The camera of a racing quadcopter sits at the nose, where it hits things first. It needs a holder that protects it and goes on without tools. 500 a year.

Origin: on the deck, midway between two posts at x = ±10, each 5 mm across and 25 mm tall. Forward is −y. A roof plate lies on the posts. Its nose reaches 6.8 mm forward, with a notch in the middle back to about 3.6 mm.

The camera body is 14 x 14 mm. Its 12 mm lens stands about 6 mm out of the front, and an M2 screw enters each side 2 mm behind the front face. It looks forward and 45 degrees up.

Propeller discs of 64.8 mm radius turn at both sides, centred at (±67.2, −41.7), at heights that the holder passes through. Our printers can't run soft plastics.

A holder that takes the first blow should give, so it is TPU, injection moulded as one hood, wide at the foot and round at the lens.

Four collars with 4.6 mm bores stretch over the 5 mm posts, two at the deck and two under the roof, so the hood can't tip. The lower pair folds aside while the camera goes in from behind, before the mount is fitted.

The seat is 14.5 mm square, tilted 45 degrees. Ahead of it a 12.4 mm bore guides the lens, and a bead round the rim closes to 12.2 mm. Side holes of 2.1 mm with 4.2 mm recesses take the M2 screws.

The lens centre lies 11.1 mm ahead of the posts and 20.6 mm up. With a rim 15 mm across, that leaves 1.8 mm to the propeller discs. The hood is cut 0.3 mm clear of the roof's nose.

The part in FreeCAD (millimetres):

```python
"""Camera mount. A hood on four collars. Its left half is built, then mirrored."""

import math
import FreeCAD as App
import Part
from FreeCAD import Vector

STANDOFF_L = 25
STANDOFF_X, STANDOFF_Y = 10, 25.5
M2_CLEAR = 2.1
TOP_NOSE = [(0, -27, 8), (7, -32.4, 1.5), (13.4, -31.2, 3.5), (14.4, -17, 25), (9.2, 1, 10), (13.8, 13.5, 12)]
TOP_TAIL = [(13.5, 29, 3.5), (5, 29, 1.5), (5, 21.5, 3)]  # with TOP_NOSE, half the roof's outline; its y counts from 25.5 behind the posts
STANDOFF_D = 5
STRETCH = 0.4  # every bore that grips is so much under what it holds
COLLAR_D, COLLAR_BORE, COLLAR_LEAD = 7.6, STANDOFF_D - STRETCH, 0.4
FLANGE_T = 2
SOFT_PLAY = 0.3
CAMERA_TILT = 45
CAMERA_W, CAMERA_CORNER = 14.5, 1.2
LENS_Y, LENS_Z = -11.1, 20.6  # set back, so that the hood keeps 1.8 from a 5.1-inch propeller
LENS_D, LENS_BORE, LENS_FLARE_D, LENS_RIM_D, LENS_BEAD = 12.2, 12.4, 13.4, 15, 1.5  # for a lens of 12
LENS_BORE_L, CAMERA_FRONT, CAMERA_PIVOT = 2, 6.2, 8.2  # behind the rim
PIVOT_SEAT_D, PIVOT_SEAT_X = 4.2, 8.7
LOW_COLLAR_H, HIGH_COLLAR_H = 5, 5.7
HOOD_BACK_Y = -STANDOFF_D / 2
HOOD_ROWS = [(0, [(0, 2.8), (8.5, 2.9), (11.9, 4.6), (12.1, 9.4), (9.7, 15), (10.3, 21), (12.6, 25.6), (12, 30.8), (7, 32.8), (0, 32.8)]),
             (5, [(0, 3.1), (7.2, 3.3), (10.4, 5.1), (10.7, 9.3), (9.4, 14.4), (9.8, 19.7), (11.2, 24.2), (10.6, 28.4), (6.2, 29.6), (0, 29.7)]),
             (13, [(0, 3.6), (5.5, 3.8), (8.7, 5.7), (9.3, 9.2), (9.1, 13.7), (9.3, 18), (9.6, 22), (8.7, 24.9), (4.8, 25.9), (0, 26)]),
             (28, [(0, 4.1), (3.8, 4.5), (6.6, 6.3), (8.1, 9.1), (8.4, 12.5), (8.3, 15.8), (8.1, 18.7), (6.9, 20.9), (3.6, 21.8), (0, 22)]),
             (39, [(0, 4.5), (2.8, 5), (5.2, 6.4), (6.8, 8.5), (7.6, 11), (7.6, 13.7), (6.8, 16.3), (5.1, 18.4), (2.7, 19.6), (0, 20)])]


def both_sides(half):
    """The corners of a half on +x, then those of its mirror image."""
    return half + [(-x, *rest) for x, *rest in reversed(half) if x]


def outline(corners):
    """A face with straight sides, each corner rounded to its own radius."""
    points = [Vector(x, y, 0) for x, y, _ in corners]
    arcs = []
    for k, (_, _, radius) in enumerate(corners):
        corner = points[k]
        back = (points[k - 1] - corner).normalize()
        ahead = (points[(k + 1) % len(points)] - corner).normalize()
        half_angle = back.getAngle(ahead) / 2
        reach = radius / math.tan(half_angle)
        middle = (back + ahead).normalize() * (radius / math.sin(half_angle) - radius)
        arcs.append((corner + back * reach, corner + middle, corner + ahead * reach))
    edges = []
    for arc, following in zip(arcs, arcs[1:] + arcs[:1]):
        edges += [Part.Arc(*arc).toShape(), Part.makeLine(arc[2], following[0])]
    return Part.Face(Part.Wire(edges))


def top_plate_plan(y):
    """Seen from the standoffs at y."""
    return outline(both_sides(TOP_NOSE + TOP_TAIL)).translated(Vector(0, -y, 0))


def collar_bore(high, foot):
    """Stretches over a standoff, with a lead-in at its foot."""
    bore = Part.makeCylinder(COLLAR_BORE / 2, high, foot)
    lead = Part.makeCone(COLLAR_BORE / 2 + COLLAR_LEAD, COLLAR_BORE / 2, COLLAR_LEAD, foot)
    return bore.fuse(lead)


LENS = App.Placement(Vector(0, LENS_Y, LENS_Z), App.Rotation(Vector(1, 0, 0), -90 - CAMERA_TILT))  # z runs into the hood
LENS_WAY = (HOOD_BACK_Y - LENS_Y) / math.sin(math.radians(CAMERA_TILT))
HOOD_HINGE = LENS.multVec(Vector(0, -LENS_WAY, 0))  # where the planes of the hood's back and of its rim meet


def spline(points, start, end):
    """A cubic through the points at parameters 0, 1, 2 and so on, with the derivatives start and end at its ends."""
    last = len(points) - 1
    poles = [points[0], points[0] + start * (1 / 3), *points[1:-1], points[-1] - end * (1 / 3), points[-1]]
    for _ in range(60):  # the poles settle well within this
        for k in range(1, last):
            before = 3 if k == 1 else 2
            after = 3 if k == last - 1 else 2
            rest = points[k] * 12 - poles[k] * before - poles[k + 2] * after
            poles[k + 1] = rest * (1 / (12 - before - after))
    curve = Part.BSplineCurve()
    curve.buildFromPolesMultsKnots(poles, [4] + [1] * (last - 1) + [4], [float(k) for k in range(last + 1)], False, 3)
    return curve.toShape()


def hood_section(angle, half):
    down = App.Rotation(Vector(1, 0, 0), -angle).multVec(Vector(0, 0, -1))
    points = [HOOD_HINGE + Vector(x, 0, 0) + down * way for x, way in half]
    side = spline(points, Vector(half[1][0], 0, 0), Vector(-half[-2][0], 0, 0))
    return Part.Wire([side, Part.makeLine(points[-1], points[0])])


steps = len(HOOD_ROWS[0][1]) - 1
rim = [App.Rotation(Vector(0, 0, 1), 180 * k / steps).multVec(Vector(0, -LENS_RIM_D / 2, 0)) for k in range(steps + 1)]
rim_row = (CAMERA_TILT, [(round(p.x, 6), LENS_WAY + p.y) for p in rim])
high_collar_z = STANDOFF_L - HIGH_COLLAR_H

half_hood = Part.makeLoft([hood_section(*row) for row in HOOD_ROWS + [rim_row]], True, False, False, 8)
half_hood = half_hood.common(Part.makeBox(100, 100, 100, Vector(-50, -50, 0)))
mount = half_hood.fuse(half_hood.mirror(Vector(0, 0, 0), Vector(1, 0, 0))).removeSplitter()
nose_room = top_plate_plan(-STANDOFF_Y).makeOffset2D(SOFT_PLAY)
nose_room = nose_room.translated(Vector(0, 0, STANDOFF_L)).extrude(Vector(0, 0, STANDOFF_L))
mount = mount.cut(nose_room)
for x in (STANDOFF_X, -STANDOFF_X):
    mount = mount.fuse(Part.makeCylinder(COLLAR_D / 2, HIGH_COLLAR_H, Vector(x, 0, high_collar_z)))
mount = mount.removeSplitter()

# Lens bore, which widens into the camera's square seat
lens_bore = Part.makeCylinder(LENS_BORE / 2, 2 * LENS_BORE_L, Vector(0, 0, -LENS_BORE_L))
flare = Part.makeCone(LENS_BORE / 2, LENS_FLARE_D / 2, CAMERA_FRONT - LENS_BORE_L, Vector(0, 0, LENS_BORE_L))
seat = Part.makeBox(CAMERA_W, CAMERA_W, STANDOFF_L, Vector(-CAMERA_W / 2, -CAMERA_W / 2, CAMERA_FRONT))
seat = seat.makeFillet(CAMERA_CORNER, [e for e in seat.Edges if e.BoundBox.ZLength > STANDOFF_L / 2])
for tool in (lens_bore, flare, seat):
    mount = mount.cut(tool.transformed(LENS.toMatrix()))
for side in (1, -1):
    pivot = LENS.multVec(Vector(side * PIVOT_SEAT_X, 0, CAMERA_PIVOT))
    mount = mount.cut(Part.makeCylinder(PIVOT_SEAT_D / 2, FLANGE_T, pivot, Vector(side, 0, 0)))
    mount = mount.cut(Part.makeCylinder(M2_CLEAR / 2, FLANGE_T, pivot, Vector(-side, 0, 0)))

# The low collars fold aside as the camera goes in, before the mount is on its standoffs
for x in (STANDOFF_X, -STANDOFF_X):
    mount = mount.fuse(Part.makeCylinder(COLLAR_D / 2, LOW_COLLAR_H, Vector(x, 0, 0)))
    mount = mount.cut(collar_bore(LOW_COLLAR_H, Vector(x, 0, 0)))
    mount = mount.cut(collar_bore(HIGH_COLLAR_H, Vector(x, 0, high_collar_z)))
bead = Part.makeTorus((LENS_D + LENS_BEAD) / 2, LENS_BEAD / 2)  # the bead round the lens
mount = mount.fuse(bead.transformed(LENS.toMatrix()))

result = mount.removeSplitter()
Part.show(result)
```
